Needed: the link between a fast piezo platform and the thin tube that holds a glass rod against a living cell. Users change the tube.

Datum: the platform's rear edge and its flat underside; x toward the tip.

- Platform: 17 mm long. Two M2 screws come down through it at x = 12, y = ±3.6, and stand out 4.4 mm below.
- Tube: 1.8 mm outside, on the centre line, axis 1.8 mm below the platform, rear end at x = 3.
- From 2.65 mm below the platform downward, a fixed fork leaves a slot 13 mm wide, starting at x = 0. The platform moves 25 µm each way across it.
- The tube is released from below, through the slot.
- Load: 2.5 N at x = 42.5. The tube must not rock.
- The platform moves 1 µm in 1 ms, so mass counts.
- Saline drips.
- 30 a year.

Low mass and a firm grip on the tube lead to a small block of 6061-T6, 11 x 11.5 x 5.7 mm and under 2 g. It is milled and anodised.

A 1.85 mm bore runs its whole length and guides the tube over 11 mm, so it can't rock much within 0.05 mm of play. An M2 set screw from below pushes the tube against the top of the bore. The block is deep enough to hold a 3 mm set screw flush with its underside.

At 11.5 mm wide it leaves 0.75 mm to the fork on each side, far more than the stroke.

The two fixing threads go right through, 2 mm from the front face. A load that pushes the tip down pries the block about its rear edge, 9 mm behind these screws: 2.5 x 39.5 / 9 = 11 N, or 5.5 N each. One that pushes the tip up is worse, as it pries about the front edge, only 2 mm ahead of them: 2.5 x 28.5 / 2 = 36 N, or 18 N each. That is still little for an M2 screw. Between each thread and the bore 1.7 mm of metal remains.

The part in CadQuery (millimetres):

```python
"""Rod clamp. The platform's rear edge lies at x = 43, its underside at z = 5.4."""

import cadquery as cq

PIEZO_Z0 = 5.4
ROD_CLAMP_X0, ROD_CLAMP_X1, ROD_CLAMP_W, ROD_CLAMP_Z0, ROD_SCREW_X, ROD_SCREW_Y, ROD_SET_X = 46, 57, 11.5, -0.3, 55, 3.6, 50
TUBE_D = 1.8
TUBE_Z = 3.6

clamp = (
    cq.Workplane("XY", origin=(ROD_CLAMP_X0, 0, ROD_CLAMP_Z0))
    .box(ROD_CLAMP_X1 - ROD_CLAMP_X0, ROD_CLAMP_W, PIEZO_Z0 - ROD_CLAMP_Z0, centered=(False, True, False))
    .faces("<X")
    .workplane(origin=(0, 0, TUBE_Z))
    .hole(TUBE_D + 0.05)
    .faces(">Z")
    .workplane(origin=(0, 0, 0))
    .pushPoints([(ROD_SCREW_X, -ROD_SCREW_Y), (ROD_SCREW_X, ROD_SCREW_Y), (ROD_SET_X, 0)])
    .hole(2)
)

result = clamp
```
